Two of these legs stand either side of the main motor and carry the beam with the crane's eye. The machine weighs 515 kg.

Take the leg's lower edge and its outer face, the one away from the motor, as datum.
- The foot, 12 mm high and 156 mm long, is welded to the inner face at the lower edge.
- The beam, 50 mm wide, has its underside at 301. It starts 44 mm in from the outer face.
- The motor is a cylinder of 314 mm diameter with its axis at 140. When slid for belt tension it comes within 10 mm of the outer face's plane.
- On one of the two legs, an electrical box is held against the outer face by an M8 screw at 267, on the centreline.

One leg bears 2.7 kN. Because the machine hangs 10° nose down, 0.44 kN also acts across the leg's thickness. 240 a year, used outdoors.

Only 10 mm are free beside the motor, so the leg has to be a flat plate: 8 mm thick, which leaves 2 mm. I laser-cut it 90 mm wide and bend a 90 mm shelf at the top, inward, for the beam to lie on and be welded to.

The load enters the shelf about 40 mm from the leg's mid-thickness: 2.7 kN x 40 = 108 N m. The sideways part adds 0.44 kN over half the height, 66 N m. On 90 x 8² / 6 = 960 mm³ the sum gives about 180 MPa. S235 would leave little for a jerk of the crane, so the plate is S355. The inside bend radius is 18 mm, a little over twice the thickness.

The M8 hole for the box is tapped straight into the plate, one diameter deep. Its edge lies only 4 mm below the start of the bend, which would pull a laser-cut hole out of round, so I drill and tap it after bending. Both legs have it, so there is one part to stock.

The part in CadQuery (millimetres):

```python
"""Lifting leg. x runs from the outer face toward the motor; z is the height above the machine's floor, so the lower edge lies at z = 497."""

import cadquery as cq

LIFT_H = 30
YOKE_T, YOKE_W, YOKE_R, YOKE_SHELF = 8, 90, 18, 90  # the flat legs of the lifting yoke clear the motor at both ends of its slide
YOKE_PAD_T = 20
MOTOR_Z = 637
MOTOR_H = 160
PED_TOP = MOTOR_Z - MOTOR_H
SKIN = 2
HOOD_TOP = 830
LIFT_TOP = HOOD_TOP - SKIN
YOKE_TIE_Z = 764

bottom = PED_TOP + YOKE_PAD_T
top = LIFT_TOP - LIFT_H
outer_r = YOKE_R + YOKE_T

leg = (
    cq.Workplane("XZ")
    .moveTo(0, bottom)
    .lineTo(0, top - outer_r)
    .tangentArcPoint((outer_r, top), relative=False)
    .lineTo(YOKE_SHELF, top)
    .lineTo(YOKE_SHELF, top - YOKE_T)
    .lineTo(outer_r, top - YOKE_T)
    .tangentArcPoint((YOKE_T, top - outer_r), relative=False)
    .lineTo(YOKE_T, bottom)
    .close()
    .extrude(YOKE_W / 2, both=True)
)
tie_hole = cq.Workplane("YZ").center(0, YOKE_TIE_Z).circle(8 / 2).extrude(YOKE_T)

result = leg.cut(tie_hole)
```
